- Job: passes 3 A from a charging dock's sprung pin to a cable lug on a robot mower.
- Datum: the axis of an M3 threaded insert, on a level plastic shelf.
- The shelf ends 8 mm ahead of the axis. Its front wall drops about 12 mm from there.
- Two ribs, 2 mm high and 18 mm apart, stand 5 mm behind the axis and can take a push.
- The dock's pin comes from ahead. It must find a face 10 to 11 mm ahead of the axis and 7 mm below the shelf.
- The pin may be 8 mm off sideways and 3 mm off in height.
- A ring lug and a 7 mm spring washer lie on top, under the screw.
- Push when docking: 38 N, half of what the mower's drives give at rated torque.
- Wet grass, rain and fertiliser reach it.
- 80,000 a year.

The pin arrives below the shelf that holds the screw, so the piece is an angle: a tab under the lug and a face hanging 13 mm down in front. The face is 24 mm wide, which covers the 8 mm parking error with 4 mm to spare on each side.

Current doesn't set the thickness: beside the hole there are 20.7 x 0.61 = 12.6 mm² for 3 A. The push does. With the dock 3 mm low, 38 N at 10.3 mm bends that section with 391 / 1.28 = about 305 MPa, within hard phosphor bronze, which also springs back. The tab ends 5 mm behind the screw, against the ribs, so they take the push and not the insert.

At 80,000 a year it is blanked with its 3.3 mm hole and bent in one tool. The inner radius of 2.3 mm is almost four thicknesses, so hard strip doesn't crack. Nickel plating follows, against corrosion.

The model, in CadQuery:

```python
"""Charging contact. Its tab lies on z = 0 with the screw at the origin; the face hangs down ahead of it."""

import cadquery as cq

SMALL_CLEAR = 3.3
CONTACT_THICK = 0.61
CONTACT = (24, 5, 10, 13, 2.3)  # wide, tab behind and ahead of the screw, drop of the face, bend radius

t, (wide, back, reach, drop, r) = CONTACT_THICK, CONTACT
contact = (
    cq.Workplane("YZ")
    .moveTo(back, 0)
    .lineTo(back, t)
    .lineTo(r - reach, t)
    .tangentArcPoint((-reach - t, -r), relative=False)
    .lineTo(-reach - t, -drop)
    .lineTo(-reach, -drop)
    .lineTo(-reach, -r)
    .tangentArcPoint((r - reach, 0), relative=False)
    .close()
    .extrude(wide / 2, both=True)
    .cut(cq.Workplane("XY").circle(SMALL_CLEAR / 2).extrude(t))
)

result = contact
```
